An acetal conveyor belt slides on three parallel strips along its infeed straight. Cleaners take them out by hand, from above, once the belt is open. Distances are along the travel from the tail shaft's mid position, depths from the belt's sliding face.

- Cross bars at 100, 150, 307.5, 847.5 and 1,387.5 mm, centre 25 mm down. Each has a 14 mm neck in a groove 12.4 mm wide.
- A steel bar, top 38 mm down, supports the strip from 287.5 to 1,455 mm.
- Sprocket teeth reach 73.4 mm from the shaft's axis, which is 66.6 mm down and slides 6.5 mm each way.
- The bend's track begins at 1,477 mm and grows up to 6 mm toward the strip.
- Load: a 12 kg pack, 118 N, with 18 N of drag along the travel.
- Fitted at 20 °C, run at 5 °C, washed at 60 °C.
- 180 a year.

Screws would need tools and hold dirt, so the strip hooks itself on. L-shaped slots drop over the necks, and a push of about 15 mm along the travel brings toes under them. The belt drags the same way and keeps them hooked.

One slot, at 150 mm, has a 13.7 mm throat that snaps over the 14 mm neck and fixes the strip's place. From there to the last bar, hot washing adds 1,237 mm x 0.18 mm/m K x 40 K = 8.9 mm. The hooked slots leave 10 mm behind the necks. At the bar at 100 mm, a plain notch is enough.

The strip is 12 x 38 mm, to fill the grooves and reach down to the steel bar. It starts 70 mm from the shaft. A square lower corner there would be hit by the teeth when the shaft slides toward it, so I cut it off by 30 mm. Small bevels on top lead the belt on.

UHMW-PE slides on acetal, wet or dry. The whole outline is routed from plate in one set-up, with 3.5 mm inside corners.

CAD program (build123d, mm):

```python
"""Infeed wear strip.

Its origin is on the sliding face at the strip's tail end, 70 along the travel from the tail shaft's mid position; z points up.
Stations in the code count along the travel from where the belt starts to turn, which puts the tail shaft at -1590.
The upper spacers are the cross bars.
"""

from build123d import *

CURVE_LEAD = 105  # straight at each end of the curve section
INFEED_LEN = 1275
TAIL_LEN = 290
TAIL_JOINT = -CURVE_LEAD - INFEED_LEN
TAIL_END = TAIL_JOINT - TAIL_LEN
INFEED_MID = TAIL_JOINT + INFEED_LEN / 2
TAIL_X = TAIL_END + 80
MILLED_R = 3.5  # inside corners of the milled plastics
INFEED_BAY = 270
SPACER_ZS = (-25, -60)
TAIL_SPACERS = (TAIL_END + 180, TAIL_END + 230)
INFEED_SPACERS = [INFEED_MID + k * INFEED_BAY for k in (-2, 0, 2)]
NECK_D = 14  # the cross bars' necks, which seat the strip
STRIP_W = 12
STRIP_H = 38
SEAT_PLAY = 0.4
STRIP_NOSE, STRIP_CLEAR, LEAD_IN = 30, 70, 3  # the strip's nose is still 13 clear of the teeth when the shaft has slid toward it
SEAT_Z = SPACER_ZS[0] + NECK_D / 2  # floor of an upper spacer's groove
BAYONET_H, TOE_REACH = NECK_D + SEAT_PLAY, 8  # the toes reach past the middle of the spacers, hot or cold
CATCH_D, CATCH_THROAT = 14.5, NECK_D - 0.3  # one toe of each strip springs over its spacer, under a push of about 60 N
TRACK_LEAD = CURVE_LEAD + 8  # the bend's track begins so far before the turn
TRACK_GAP = 16
STRIP_GROWTH = 10
STRIP_ROOM = NECK_D / 2 + STRIP_GROWTH
STRIP_GATE = 26


def elevation(x=0, y=0):
    """The side view, for a piece whose origin is at station x; it extrudes toward -y."""
    return Plane(origin=(-x, y, 0), x_dir=(1, 0, 0), z_dir=(0, -1, 0))


def bayonet(back, front, height=BAYONET_H, radius=0):
    """An L-shaped slot about an upper spacer. A strip is dropped on and pushed along the travel; the belt's drag keeps its toe under the spacer."""
    with BuildSketch(mode=Mode.PRIVATE) as slot:
        with Locations((front, SEAT_Z)):
            Rectangle(front - TOE_REACH, STRIP_H, align=Align.MAX)
            Rectangle(front + back, height, align=Align.MAX)
        if radius:
            ends = slot.vertices().group_by(Axis.X)
            fillet([ends[-1].sort_by(Axis.Y)[-1], *(ends[0] if back else ())], radius)
    return slot.sketch


def catch(front, radius=0):
    """The slot that locates a strip: a narrow throat, and a round seat behind it that takes the belt's drag."""
    with BuildSketch(mode=Mode.PRIVATE) as seat:
        add(bayonet(0, front, CATCH_THROAT, radius))
        with Locations((0, SPACER_ZS[0])):
            Circle(CATCH_D / 2)
    return seat.sketch


start = TAIL_X + STRIP_CLEAR
end = -TRACK_LEAD - TRACK_GAP
nose = 0
anchor = TAIL_SPACERS[1]
hooked = INFEED_SPACERS
passed = TAIL_SPACERS[:1]

with BuildPart() as strip:
    with BuildSketch(elevation(start)) as outline:
        with Locations((start, 0)):
            Rectangle(end - start, STRIP_H, align=(Align.MIN, Align.MAX))
        chamfer(outline.vertices().group_by(Axis.Y)[0].sort_by(Axis.X)[nose], STRIP_NOSE)
        chamfer(outline.vertices().group_by(Axis.Y)[-1], LEAD_IN)
        with Locations((anchor, 0)):
            add(catch(STRIP_GATE, MILLED_R), mode=Mode.SUBTRACT)
        with Locations([(x, 0) for x in hooked]):
            add(bayonet(STRIP_ROOM, STRIP_GATE, radius=MILLED_R), mode=Mode.SUBTRACT)
        for x in passed:
            with Locations((x + STRIP_GATE, SEAT_Z)):
                RectangleRounded(STRIP_GATE + STRIP_GROWTH, STRIP_H, MILLED_R, align=Align.MAX, mode=Mode.SUBTRACT)
    extrude(amount=STRIP_W / 2, both=True)

result = strip.part
```
